- One of two rods that carry a pull-up handle on a 40 kg pump; 6,000 a year.
- Datum: the top of the pump's motor plate. The rod slides in an upright 8 mm hole that guides it over the first 20 mm down.
- The handle bar rests on the plate when down and must rise 72 mm, then stop firmly. It has an M6 thread, 9.5 mm deep, in its underside.
- Below the guide the rod's axis runs 6 mm from a wall and 6.5 mm from a sheet in front of it.
- The bar is put in place first; the rod comes up from below and is tightened from there.
- Load: both rods share 390 N. The pump hangs tilted, so the pull is 23° off the rods' line and acts 4 mm above the bar's underside. Four times this load must not bend them for good.
- Indoor air, bare hands.

Bending decides this rod, not tension. At full lift the pull acts 76 mm above the guide. Each rod's sideways share is 195 × sin 23° = 76 N, or 305 N at four times the load. On a 7.8 mm rod that is 23,200 N mm over 46.6 mm³, about 500 MPa, and tension adds 15. Mild steel would yield before twice the load. 42CrMo4 bar, bought quenched and tempered to 30 HRC, holds it.

The rod is turned from that bar and zinc plated. At 7.8 mm it slides in the 8 mm hole with 0.2 mm of play. It is 92 mm long under the head: 20 of guide and 72 of lift. The 10 mm head then meets the underside of the guide as the stop, and still clears the wall by 1 mm.

The M6 end is 8 mm long, with a relief so that the shoulder seats on the bar. A slot in the head takes a screwdriver from below.

The part in FreeCAD (millimetres):

```python
"""Handle rod."""

import FreeCAD as App
import Part
from FreeCAD import Vector

HANDLE_LIFT = 72
ROD_D = 8
ROD_HEAD = 10
ROD_HEAD_T = 4
ROD_THREAD = 8
ROD_GUIDE = 20
ROD_LENGTH = ROD_GUIDE + HANDLE_LIFT
ROD_RELIEF, ROD_SLOT = (4.6, 0, 1.6), (1.5, 1.8)


def turned(*profile):
    """A solid of revolution about z from (diameter, z) corners."""
    points = [Vector(d / 2, 0, z) for d, z in profile]
    face = Part.Face(Part.makePolygon(points + points[:1]))
    return face.revolve(Vector(0, 0, 0), Vector(0, 0, 1), 360)


relief_d, relief_start, relief_end = ROD_RELIEF
ROD_PROFILE = [
    (4.8, ROD_THREAD),
    (6, ROD_THREAD - 0.6),
    (6, relief_end),
    (relief_d, relief_end),
    (relief_d, relief_start),
    (ROD_D - 0.2, 0),
    (ROD_D - 0.2, -ROD_LENGTH),
    (ROD_HEAD, -ROD_LENGTH),
    (ROD_HEAD, -ROD_LENGTH - ROD_HEAD_T),
]

rod = turned((0, ROD_THREAD), *ROD_PROFILE, (0, -ROD_LENGTH - ROD_HEAD_T))

# screwdriver slot, run out past the head on both sides
slot_width, slot_depth = ROD_SLOT
slot_length = ROD_HEAD + 2
slot = Part.makeBox(
    slot_length, slot_width, slot_depth,
    Vector(-slot_length / 2, -slot_width / 2, -ROD_LENGTH - ROD_HEAD_T),
)

result = rod.cut(slot)
Part.show(result)
```
